Each side wall of a flail vehicle's welded hull carries two wheel axles and the pivot of the flail's arm. From the pivot's centre, rearward and up, the floor, nose, tail and deck meet the wall along the line (24, 182), (-64, 116), (-105, -30), (-45, -90), (1685, -90), (1685, 182); the pivot's boss is 110 mm in diameter, and the 35 mm axles pass at (416, 39) and (1274, 39), each in a flange bearing with four M12 bolts on a 92 mm square and behind a 52 mm shaft seal, whose separate holder is held by two M6 studs 35 mm before and behind the axle. A front bearing loads the wall with about 6 kN in a turn, in mud and spray, and 40 walls are needed a year.

A flat plate does this job, since floor, nose, tail and deck stiffen all its edges. I cut it by laser from 3 mm S355, which welds easily. Shared by four M12 bolts, 6 kN presses on the holes with 6,000/(4 × 12 × 3) = 42 MPa.

Boss and bearings fix where the holes go; their sizes are mine. The boss gets 110.2 mm, just enough to slip in before welding. The bearing bolts get 13.5 mm and the seal studs 6.6 mm. At each axle the opening is 46 mm: it clears the shaft by 5.5 mm all round, yet is 6 mm smaller than the seal, so the wall keeps the seal from backing out of its holder. With no folds, the same blank serves left and right.

CAD program (CadQuery, mm):

```python
"""Hull side. x runs rearward and y up from a point on the ground, so the pivot's centre lies at (715, 285)."""

import math
import cadquery as cq


def sin(a):
    return math.sin(math.radians(a))


def cos(a):
    return math.cos(math.radians(a))


def tan(a):
    return math.tan(math.radians(a))


def polar(r, a, centre=(0, 0)):
    return centre[0] + r * cos(a), centre[1] + r * sin(a)


def bolt_circle(d, count, start=0):
    return [polar(d / 2, start + 360 * k / count) for k in range(count)]


def corners(a, b):
    return [(i * a / 2, j * b / 2) for i in (-1, 1) for j in (-1, 1)]


CLEAR = {3: 3.4, 5: 5.5, 6: 6.6, 8: 9, 10: 11, 12: 13.5}
STUD_HEAD = (26, 2)
HOOP_R = 305
HOOP_W = 30
HOOP_PITCH = 95
HOOP_WALL = 1.5  # box section
HOOP_FLAT = HOOP_W / 2 - 2 * HOOP_WALL
CLEAT_H = 18
CLEAT_T = 4
CLEAT_SWEEP = 27
WHEEL_W = 2 * HOOP_PITCH + HOOP_W
MID_Y = 1560
CLEAT_NEAR = (HOOP_FLAT * tan(CLEAT_SWEEP) + CLEAT_T / cos(CLEAT_SWEEP), (HOOP_PITCH - HOOP_FLAT) * tan(CLEAT_SWEEP))
CLEAT_LEAD = sum(CLEAT_NEAR) / 2  # the point leads by this, so that the cleat sits on all three hoops
CLEAT_SEAT = math.sqrt(HOOP_R**2 - (CLEAT_LEAD - CLEAT_NEAR[0]) ** 2)
CLEAT_TIP = (CLEAT_SEAT + CLEAT_H, WHEEL_W / 2 * tan(CLEAT_SWEEP) + CLEAT_T * cos(CLEAT_SWEEP) - CLEAT_LEAD)
AXLE_Z = math.hypot(*CLEAT_TIP)
CHAIN_PITCH = 19.05
CHAIN_LINKS = 70
PINION_N = 14
SPROCKET_N = 35
AXLE_BOLTS = corners(92, 92)  # UCF207
SEAL_D = 52
SEAL_STUDS = bolt_circle(70, 2)  # the seal's holder floats on them until a fitting sleeve in its lip has centred it on the axle


def pitch_radius(teeth):
    return CHAIN_PITCH / 2 / sin(180 / teeth)


def chain_centres():
    """The distance at which the chain closes over both sprockets, and the slope of its runs."""
    c = 450
    for _ in range(6):
        a = math.degrees(math.asin((pitch_radius(SPROCKET_N) - pitch_radius(PINION_N)) / c))
        c = (CHAIN_LINKS - PINION_N * (0.5 - a / 180) - SPROCKET_N * (0.5 + a / 180)) * CHAIN_PITCH / 2 / cos(a)
    return c, a


CHAIN_C, _ = chain_centres()
AXLE_Y = {"rear": MID_Y + CHAIN_C, "front": MID_Y - CHAIN_C}
SHIELD_TOP, SHIELD_SLOPE, SHIELD_L, SHIELD_T = (1083, 759), 37, 565, 4
MOUNT_H = 20
MOUNT_DEPTH = SHIELD_T + STUD_HEAD[1]
FRAME_DEPTH = MOUNT_DEPTH + MOUNT_H


def on_shield(s, depth=0):
    return polar(depth, 270 + SHIELD_SLOPE, polar(s, 180 + SHIELD_SLOPE, SHIELD_TOP))


def shield_s(z, depth):
    """How far down the slope the line at that depth comes to height z."""
    return (on_shield(0, depth)[1] - z) / sin(SHIELD_SLOPE)


HULL_T = 3
FLOOR_Z = 195
DECK_Z = 467
TAIL_Y = 2400  # the battery lies behind the rear axle, and balances the lifted head on slopes to 22 degrees
NOSE_S = shield_s(DECK_Z, FRAME_DEPTH)
NOSE = [on_shield(NOSE_S, FRAME_DEPTH), on_shield(SHIELD_L - 5, FRAME_DEPTH), (610, 255), (670, FLOOR_Z)]
BELLY = [NOSE[-1], (TAIL_Y, FLOOR_Z), (TAIL_Y, DECK_Z)]
PIVOT = (715, 285)
BOSS_D = 110

axles = [(y, AXLE_Z) for y in AXLE_Y.values()]


def at_axles(points):
    return [(x + px, y + py) for x, y in axles for px, py in points]


result = (
    cq.Workplane("XY")
    .polyline([*NOSE, *BELLY[1:]])
    .close()
    .pushPoints([PIVOT])
    .circle(BOSS_D / 2 + 0.1)
    .pushPoints(axles)
    .circle(SEAL_D / 2 - 3)  # keeps the seal in its holder
    .pushPoints(at_axles(SEAL_STUDS))
    .circle(CLEAR[6] / 2)
    .pushPoints(at_axles(AXLE_BOLTS))  # UCF207 face
    .circle(CLEAR[12] / 2)
    .extrude(HULL_T)
)
```
